Four of these hang a camera gimbal under a drone and keep the rotors' shake, about 43 Hz in a hover, out of the picture. Each links two 3 mm plates, one above the other with 16 mm between their facing sides, through a 7 mm hole in each; the lower plate hangs from the upper, and a 2.6 mm safety pin runs freely down the common axis and stops the drop after 4.3 mm. Together they carry 1.2 kg normally and 1.5 kg at most, should let it swing well under 20 Hz and sag less than 2 mm, and must stay supple in frost and sun; 32,000 are needed a year.

To swing at 16 Hz, 1.2 kg needs 1.2 × (2π × 16)² = 12.1 N/mm, so about 3 N/mm from each of four. The heaviest load then sags 1.5 × 9.81 / 12 = 1.2 mm.

Silicone keeps its stiffness in the cold. A solid plug of this size would be too stiff, so I make it a hollow bulb of 60 Shore A, 14.4 mm across at its waist with walls of 1.2 to 1.4 mm. Stretching it mostly bends the wall. The stiffness is an estimate to be tested on the first mouldings.

Each end has a 7 mm neck, 3 mm long, between an 11.2 mm shoulder and a 10 mm lip. The lip tapers to 6.8 mm, so it starts into the hole by itself, and the 4.4 mm bore lets it squeeze through. The same bore gives the safety pin 0.9 mm all round.

It is compression-moulded, parted along its axis, and stripped off two ball-ended pins that form the hollow.

CAD program (OpenSCAD, mm):

```openscad
// Damper.

$fn = 96;

DAMPER_D = 15;
DAMPER_HALF = 8;
DAMPER_NECK = 7;
SHEET = 3;
DAMPER_WALL = 1.4;  // hollow, 60 Shore A: 3 N/mm each in tension, so the gimbal sags 1 mm (1.2 at 1.5 kg) and swings at 16 Hz
DAMPER_BORE = 4.4;
DAMPER_TIP = 2.6;

ARC_STEPS = 24;

h = DAMPER_HALF;
neck = DAMPER_NECK / 2;

function unit(v) = v / norm(v);

// The points that round the corner at here, between its neighbours, by r.
function rounded(before, here, after, r) =
    let (
        a = unit(before - here),
        b = unit(after - here),
        half = acos(a * b) / 2,
        inward = unit(a + b),
        centre = here + inward * r / sin(half),
        middle = atan2(-inward.y, -inward.x),
        turn = sign(cross(b, a)) * (90 - half)
    )
    [for (i = [0 : ARC_STEPS])
        let (angle = middle + turn * (2 * i / ARC_STEPS - 1))
        centre + r * [cos(angle), sin(angle)]];

// The same corners below z = 0, in reverse order.
function below(half) =
    [for (i = [len(half) - 1 : -1 : 0]) [half[i][0], -half[i][1], half[i][2]]];

// A face through corners [x, y]; a corner [x, y, r] is rounded by r.
module outline(corners) {
    n = len(corners);
    spots = [for (c = corners) [c[0], c[1]]];
    polygon([for (k = [0 : n - 1])
        let (r = is_undef(corners[k][2]) ? 0 : corners[k][2])
        each r > 0
            ? rounded(spots[(k + n - 1) % n], spots[k], spots[(k + 1) % n], r)
            : [spots[k]]]);
}

module damper_hollow() {
    bore = DAMPER_BORE / 2;
    half = [
        [bore + 0.7, h - 2.9],
        [bore, h - 2],
        [bore, h + 2 * SHEET],
        [0, h + 2 * SHEET]
    ];
    outline(concat(
        below(half),
        [[DAMPER_D / 2 + 1.2 - 1.3 * DAMPER_WALL, 0, 5 - DAMPER_WALL]],
        half
    ));
}

module damper_body() {
    half = [
        [4.2, h - 2.6, 0.6],
        [5.6, h - 1.2],
        [5.6, h],
        [neck, h],
        [neck, h + SHEET],
        [5, h + SHEET],
        [3.4, h + SHEET + DAMPER_TIP],
        [0, h + SHEET + DAMPER_TIP]
    ];
    outline(concat(below(half), [[DAMPER_D / 2 + 1.2, 0, 5]], half));
}

module damper() {
    rotate_extrude()
        difference() {
            damper_body();
            damper_hollow();
        }
}

damper();
```
